Hair winds itself round a scrub roller, so staff take the roller out every day, endways and without tools. The part is the fixed end plate that it passes through.

Positions are (y back, z up) from the roller's axis.

- Roller: 80 mm across, slides out along its axis
- A removable cover on the outside carries the roller's bearings; its two M4 thumb screws sit at (-40, 28) and (51, 10)
- A hood behind and above, and a litter ramp in front, end on the inner face: M4 screws at (-42.5, 49.5), (24.5, 49.5), (49.5, -17), (-45.8, -9.9) and (-49.2, 0)
- An 8 mm spray pipe passes at (34, 34)
- The floor is 40 mm below the axis
- The cover passes on about 20 N, half the deck's weight
- Water and detergent; 3,000 pieces a year

The roller has to pass, so the plate becomes an arch: an 81 mm opening, 0.5 mm clear of the bristles all round and open at the bottom. Two legs remain. The front one holds the ramp's screws, the rear one, 17.5 mm wide at the axis, the hood's lowest screw.

I laser-cut it from 3 mm stainless 304, which needs no coating in the wet. The laser leaves sharp edges where hands and bristles pass every day, so I have the plate tumbled after cutting, which breaks them by about 0.2 mm. The M4 threads are tapped after that, so that the stones can't bruise them. The thumb screws thread straight into the sheet. Three millimetres give M4 about four turns, enough for 20 N and for daily use by hand, and no loose nut can fall off. But the screws are stainless too, and dry stainless threads can gall and seize, so theirs get anti-seize grease at assembly, renewed when it has washed out.

Hood, ramp and pipe get plain clearance holes. The feet end 25 mm below the axis and so stay 15 mm above the floor. The two thumb screws alone centre the cover, so the roller's position depends on their clearance.

The part in FreeCAD (millimetres):

```python
"""Idler plate."""

import math
import FreeCAD as App
import Part
from FreeCAD import Vector

CLEAR = {3: 3.4, 4: 4.5, 5: 5.5, 6: 6.6}  # ISO 273 medium clearance holes
SHEET = 3
ROLLER_D = 80
ROLLER_L = 400
HOOD_HALF = ROLLER_L / 2 + 1
HOOD_PORTS = [(-42.5, 49.5), (24.5, 49.5), (49.5, -17)]
SPRAY_AT = (34, 34)
SPRAY_D = 8
PLATE_FOOT, ROLLER_WAY, COVER_EARS, COVER_EAR_R = -25, ROLLER_D + 1, [(-40, 28), (51, 10)], 7
RAMP_R = 42
RAMP_LEAN = 19
RAMP_FOOT = 9
RAMP_PORTS = (5.5, 16)
DECK_FRONT = -55


def sin(degrees):
    return math.sin(math.radians(degrees))


def cos(degrees):
    return math.cos(math.radians(degrees))


def tan(degrees):
    return math.tan(math.radians(degrees))


def outline(x, *corners):
    """Edges at x from the first (y, z) to the last, round the corners (y, z, radius) between them."""
    points = [Vector(x, c[0], c[1]) for c in corners]
    edges, start = [], points[0]
    for k in range(1, len(corners) - 1):
        here, radius = points[k], corners[k][2]
        before, after = (points[k - 1] - here).normalize(), (points[k + 1] - here).normalize()
        half = math.degrees(before.getAngle(after)) / 2
        reach = radius / tan(half)
        middle = here + (before + after).normalize() * (radius / sin(half) - radius)
        edges.append(Part.LineSegment(start, here + before * reach).toShape())
        edges.append(Part.Arc(here + before * reach, middle, here + after * reach).toShape())
        start = here + after * reach
    edges.append(Part.LineSegment(start, points[-1]).toShape())
    return edges


def discs(centres, d):
    """Cutters for holes of diameter d through the sheet at centres (y, z)."""
    return [Part.makeCylinder(d / 2, SHEET, Vector(HOOD_HALF, y, z), Vector(1, 0, 0)) for y, z in centres]


def on_ramp(run, deep=0):
    """y and z of a point so far up the ramp and so deep behind its face."""
    return -(RAMP_R + deep) * cos(RAMP_LEAN) - run * sin(RAMP_LEAN), run * cos(RAMP_LEAN) - (RAMP_R + deep) * sin(RAMP_LEAN)


RAMP_SCREWS = [on_ramp(run, RAMP_FOOT / 2) for run in RAMP_PORTS]


def hood_holes():
    return discs([SPRAY_AT], SPRAY_D + 0.3) + discs(HOOD_PORTS + RAMP_SCREWS, CLEAR[4])


def plate_front():
    """Corners (y, z, radius) of an end plate's front edge, from the hood down to the ramp's foot."""
    return [(-48, 33, 4), (DECK_FRONT, 26, 4), (DECK_FRONT, -8, 10), (-47, PLATE_FOOT, 4)]


def make_idler_plate():
    """An arch through which the roller slides out. It is tumbled after cutting, which breaks its edges by 0.2."""
    r, rear, toe = ROLLER_WAY / 2, COVER_EARS[1][0] + COVER_EAR_R, -37
    toe_top = -math.sqrt(r**2 - toe**2)  # where the toe meets the arch
    edges = outline(
        HOOD_HALF,
        (r, 0), (r, PLATE_FOOT, 3), (rear, PLATE_FOOT, 3), (rear, 57, 8), (-48, 57, 6),
        *plate_front(), (toe, PLATE_FOOT, 2), (toe, toe_top),
    )
    arch = Part.Arc(Vector(HOOD_HALF, toe, toe_top), Vector(HOOD_HALF, 0, r), Vector(HOOD_HALF, r, 0))
    plate = Part.Face(Part.Wire(edges + [arch.toShape()])).extrude(Vector(SHEET, 0, 0))
    holes = hood_holes()
    holes += discs(COVER_EARS, 4)  # M4, tapped after tumbling; anti-seize grease on the screws
    return plate.cut(holes)


result = make_idler_plate()
Part.show(result)
```
